- Last length of a robot's forearm, between a rear socket and the wrist's gearbox.
- Datum: the rear socket's floor. Both sockets have a 55.1 mm bore; the rear one is 56 mm deep and bonded. The wrist's is 53 mm deep, with its floor 243 mm from the datum.
- Four M4 screws go through the wrist's socket toward the axis at 210 mm, at 45 degrees and every 90 degrees on, into a cup that holds a 30 mm motor. The cup will be made to suit the bore, which must be 50 mm or more.
- Underneath, at 165 mm, a bonded hood takes two cable bundles of 5 mm out of the arm. It is 36 mm wide inside.
- Bending: about 110 N m at the rear socket's mouth, 87 N m at the hood.
- Outdoors, light weight wanted. 30 a year.

Both sockets ask for 55 mm outside, with 0.1 mm left for glue in the rear one and for sliding in the wrist's, which is only screwed, and the length between their floors is 243 mm. That is drawn precision tube, sawn and drilled, with nothing to machine on the outside.

A 1.5 mm wall leaves a 52 mm bore. Its section modulus is 3,280 mm³, so 110 N m at the rear socket gives 34 MPa. The weak place is the cable hole. I make it 25 mm, so that both bundles pass with their bends and the hood still covers it. It lies underneath, where the load presses the tube together. What is left of the section there has about 2,050 mm³, so 87 N m gives 42 MPa, and perhaps three times that at the hole's edge. 6061-T6 takes it.

The four screw holes are 4.5 mm, 33 mm from the front end, and lie inside the socket. Paint closes the surface between the sockets. The rear 56 mm, the front 53 mm and the hood's seat are masked: a coat of 0.05 mm would fill the gap, and the glue must hold on bare metal.

CAD program (CadQuery, mm):

```python
"""Inner tube. It stands on z = 0, the rear socket's floor, with its underside toward -y.

FORE_L, INNER_X and OUTLET_X count from the elbow's axis, WRIST_FLOOR and WRIST_SCREW_X back from the wrist's.
"""

import cadquery as cq

FORE_L = 915
CLEAR = {2.5: 2.9, 3: 3.4, 4: 4.5, 5: 5.5, 6: 6.6, 8: 9}
COLLAR_ANGLES = (45, 135, 225, 315)
TUBE_WALL = 1.5
WRIST_FLOOR = 47
WRIST_SCREW_X = 80
INNER_D = 55
INNER_X = 625
OUTLET_X = 790


def radial_hole(z, angle, d):
    """Cutter from the z axis outward at that height."""
    return (
        cq.Workplane("YZ", origin=(0, 0, z))
        .circle(d / 2)
        .extrude(INNER_D)
        .rotate((0, 0, 0), (0, 0, 1), angle)
    )


def tube(d, length, wall=TUBE_WALL):
    """Precision tube, drawn over a mandrel to h9 and H9."""
    return cq.Workplane("XY").circle(d / 2).circle(d / 2 - wall).extrude(length)


def make_inner_tube():
    arm = tube(INNER_D, FORE_L - WRIST_FLOOR - INNER_X)
    for angle in COLLAR_ANGLES:
        arm = arm.cut(radial_hole(FORE_L - WRIST_SCREW_X - INNER_X, angle, CLEAR[4]))
    return arm.cut(radial_hole(OUTLET_X - INNER_X, 270, 25))


result = make_inner_tube()
```
